We need the front cover panel for the top of a pool robot, 10,000 a year. It works under pool water, and lies in full sun when out of it. Datum: floor, midway between the axles; y forward, z up, in mm.
- Hood: a recess 2.35 deep in an arch of radius 221 (crown z 264), half width 141.9, reaching y 152.4. Screw seats lie 13 below the arch at x ±123.5, y 34; x ±86, y 92; x ±84, y 122; 3.5 screws come from below.
- Rear neighbour starts at y -0.9. A centre panel, oval, 106 to each side and reaching y 83, lies inside this one. Both share a raised middle of radius 232, crown z 265.5.
- Handle: the centre panel is open over a pocket 130 wide, which starts at y 47 and runs on under this panel to y 128. In it a grip 120 long lies at y 93, just under this panel's edge; a hand lifts the robot there with up to 175 N. The rims of pocket and grip stand 0.15 below this panel's skin, and bear it when it is pressed.
- Button: 35 × 15 at y 114, moving 2.5 vertically; its flange, 1.8 wider all round, must stop at z 226.5.
- Switch pod: top z 222, two 3.5 screws at x ±34, y 114. A thumb may press with 50 N.
- A 4.5 lead passes at x 65.5, y 107.5, top z 216.8, through a slot to be closed above it.

ASA keeps its colour and toughness in the sun, and a moulding gives the curved face, the bosses and the button's guide at once. The skin is 2.2 mm thick, so it lies about flush in its recess.

Six bosses hang from the underside to the hood's seats, so no screw shows. Two more reach down to z 222 for the switch pod. A 50 N press puts 25 N on each of these; with 4 mm of full thread that is 25 / (π × 3.5 × 4) = 0.6 MPa.

A collar round the button leaves 0.35 mm of play. Its lower edge, at z 226.5, stops the flange, so the button can't come out upward. A dish 0.9 mm deep surrounds the button. The edge facing the centre panel keeps a 0.4 mm gap. Between x ±65 this edge borders the handle's opening instead, where the lifting hand presses; left sharp, its upper corner would meet the hand at about 70°. So both corners are rounded by 0.8 mm there, which leaves 0.6 mm of flat between them. The rounds run to x ±70, just past the opening's ends; beyond, the joint with the centre panel stays narrow. A tongue 1.4 mm thick and 4.3 mm wide comes down on the lead and fills the slot above it.

CAD program (CadQuery, mm):

```python
"""Front panel. It roofs the handle's pocket; a collar guides the button, and a tongue shuts the lead's slot."""

from math import asin, cos, radians, sin, sqrt, tan
import cadquery as cq

BOSS_D = 7.6
PILOT_D = 2.8
SIDES = (1, -1)
DECK_TOP = 194
ARCH_TOP = 264
ARCH_R = 221
SEAM = 0.4
ABOVE = 269
PANEL = (141.5, 154, 152, 4.5)
PANEL_T = 2.2
BUMP, BUMP_TOP, BUMP_R, RAMP = (122, 138, 138, 3.3), 265.5, 232, 5
TOP_PANEL = (106, 43, 83, 3.3)
POCKET_W = 130
BROW_W, BROW_ROUND = POCKET_W + 10, 0.8  # the edge over the handle's opening
BUTTON = (35, 15)
BUTTON_Y = 114
BUTTON_Z = 224.5
BUTTON_TRAVEL = 2.5
DISH_W = 3
DISH_DEPTH = 0.9
FRONT_PANEL_SCREWS = [(s * x, y) for s in SIDES for x, y in ((123.5, 34), (86, 92), (84, 122))]
CUP_DEPTH = 13
POD_TOP = BUTTON_Z - BUTTON_TRAVEL
POD_EARS = 34
SWITCH_BOARD_Z = POD_TOP - 5.2
LEAD_D, LEAD_Y = 4.5, BUTTON_Y - 6.5
LEAD_Z = SWITCH_BOARD_Z - LEAD_D / 2


def lean(height, draft=1.0):
    return abs(height) * tan(radians(draft))


def post(d, z0, z1, draft=0.6, at=(0, 0)):
    """A round post or hole up along z: d across at z0, narrower at z1 by its draft."""
    cone = cq.Solid.makeCone(d / 2, d / 2 - lean(z1 - z0, draft), z1 - z0, cq.Vector(*at, z0), cq.Vector(0, 0, 1))
    return cq.Workplane(obj=cone)


def pilot(z0, z1, at=(0, 0), d=PILOT_D):
    """The cored hole for a thread-forming screw that enters at z0."""
    return post(d, z0, z1, 0.5, at)


def rectangle(w, l, r=0):
    sketch = cq.Sketch().rect(w, l)
    return sketch.vertices().fillet(r) if r else sketch


def block(w, l, z0, z1, r=0, draft=0.6, at=(0, 0)):
    """A block, rib or pocket along z: w by l at z0, narrower at z1 by its draft (wider, if that is negative)."""
    if draft < 0:
        more = lean(z1 - z0, -draft)
        return block(w + 2 * more, l + 2 * more, z1, z0, r and r + more, -draft, at)
    plane = cq.Plane(origin=(*at, z0), xDir=(1, 0, 0), normal=(0, 0, 1 if z1 > z0 else -1))
    return cq.Workplane(plane).placeSketch(rectangle(w, l, r)).extrude(abs(z1 - z0), taper=draft)


def roller(r, y, z, x0=-250, x1=250):
    return cq.Workplane("YZ", origin=(x0, y, z)).circle(r).extrude(x1 - x0)


def squircle(shape, z, grow=0.0):
    """A full oval (half width, rear, front, fullness) at height z, which may be a function of y. Fullness 2 is an ellipse."""
    half, rear, front, fullness = shape
    reach = 32 * 2 ** (-1 / fullness) - 16
    far = min(1, reach / 13)
    near = (reach - 10 * far) / 5
    quarter, edges = [(1, 0), (1, near), (1, far), (far, 1), (near, 1), (0, 1)], []
    for s, t in ((1, 1), (-1, 1), (-1, -1), (1, -1)):
        depth = (front if t > 0 else rear) + grow
        level = 0 if callable(z) else z
        edge = cq.Edge.makeBezier([cq.Vector(s * u * (half + grow), t * v * depth, level) for u, v in quarter[::s * t]])
        if callable(z):
            steps = [k / 10 for k in range(11)]
            points = [edge.positionAt(k, mode="parameter") for k in steps]
            edge = cq.Edge.makeSpline([cq.Vector(p.x, p.y, z(p.y)) for p in points], parameters=steps)
        edges.append(edge)
    return cq.Wire.assembleEdges(edges)


def oval_cut(shape, grow=0.0, draft=1.0, z=(190, 272)):
    """An upright prism on a full oval, true to size at 250 and narrowing upward by its draft."""
    ovals = [squircle(shape, h, grow + (250 - h) * tan(radians(draft))) for h in z]
    return cq.Workplane(obj=cq.Solid.makeLoft(ovals, True))


def arch(inset=0.0):
    return roller(ARCH_R - inset, 0, ARCH_TOP - ARCH_R)


def bump(inset=0.0):
    return roller(BUMP_R - inset, 0, BUMP_TOP - BUMP_R)


def arch_z(y, inset=0.0):
    return ARCH_TOP - ARCH_R + sqrt((ARCH_R - inset) ** 2 - y * y)


def bump_z(y, inset=0.0):
    return BUMP_TOP - BUMP_R + sqrt((BUMP_R - inset) ** 2 - y * y)


def front_half():
    """All that lies ahead of the seam across the hood."""
    shift = lambda z: SEAM / 2 + (z - DECK_TOP) * tan(radians(0.55))
    corners = [(shift(100), 100), (250, 100), (250, 280), (shift(280), 280)]
    return cq.Workplane("YZ", origin=(-250, 0, 0)).polyline(corners).close().extrude(500)


def cup_z(y):
    return arch_z(y) - CUP_DEPTH


def panel_body(inset):
    """The grey surface with its raised middle, as a solid."""
    ramp = cq.Solid.makeLoft([
        squircle(BUMP, 180, 2 - 0.7 * inset),
        squircle(BUMP, lambda y: arch_z(y, inset + 0.4), 0.5 - 0.7 * inset),
        squircle(BUMP, lambda y: bump_z(y, inset - 0.4), -RAMP - 0.7 * inset),
        squircle(BUMP, 275, -RAMP - 3),
    ], True)
    return arch(inset).union(cq.Workplane(obj=ramp).intersect(bump(inset)))


def button_oval(grow, z0, z1, draft=0.6):
    return block(BUTTON[0] + 2 * grow, BUTTON[1] + 2 * grow, z0, z1, BUTTON[1] / 2 + grow - 0.5, draft, (0, BUTTON_Y))


def pod_screws():
    return [(s * POD_EARS, BUTTON_Y, POD_TOP) for s in SIDES]


def button_dish():
    """The shallow dish round the button."""
    slope = asin(BUTTON_Y / BUMP_R)
    w, l = BUTTON[0] + 2 * DISH_W, BUTTON[1] / cos(slope) + 2 * DISH_W
    rim, floor = [
        rectangle(w - 2 * less, l - 2 * less, l / 2 - less - 0.5).moved(cq.Location(cq.Vector(0, 0, z)))
        for z, less in ((0.3, -1), (-DISH_DEPTH, DISH_W))
    ]
    plane = cq.Plane(origin=(0, BUTTON_Y, bump_z(BUTTON_Y)), xDir=(1, 0, 0), normal=(0, sin(slope), cos(slope)))
    return cq.Workplane(plane).placeSketch(rim, floor).loft(ruled=True)


def brow_room():
    """The space of the edge over the handle's opening, and a little past its ends."""
    return block(BROW_W, 40, 200, ABOVE, 0, 0, (0, TOP_PANEL[2] - 8))


def brow():
    """The edge over the handle's opening, with both corners rounded for the lifting hand."""
    return (
        bump()
        .intersect(brow_room())
        .cut(bump(PANEL_T))
        .cut(oval_cut(TOP_PANEL, 0.4, 1))
        .edges()
        .filter(lambda edge: edge.Length() > 30 and edge.Center().y < TOP_PANEL[2] + 1)
        .fillet(BROW_ROUND)
    )


flesh, room = panel_body(PANEL_T / 2), panel_body(PANEL_T)
spots = [(x, y, cup_z(y)) for x, y in FRONT_PANEL_SCREWS] + pod_screws()

panel = (
    oval_cut(PANEL, 0, -1)
    .intersect(panel_body(0))
    .cut(room)
    .intersect(front_half())
    .cut(oval_cut(TOP_PANEL, 0.4, 1))
    .cut(brow_room())
    .union(brow())
)

# Bosses that hang from the skin down to (x, y, z)
for x, y, z in spots:
    panel = panel.union(post(BOSS_D - 0.3, z, ABOVE, -0.6, (x, y)).intersect(flesh))

collar = button_oval(2.3, BUTTON_Z + 2, 250, -0.6).intersect(bump(1))
tongue = block(1.4, LEAD_D - 0.2, LEAD_Z + LEAD_D / 2, ABOVE, 0, -0.6, (POCKET_W / 2 + 0.5, LEAD_Y)).intersect(bump(1))
panel = panel.union(collar).union(tongue)

for x, y, z in spots:
    panel = panel.cut(pilot(z - 1, ABOVE, (x, y)).intersect(room))

panel = panel.cut(button_oval(0.35, BUTTON_Z + 2, 250)).cut(button_dish())

result = panel
```
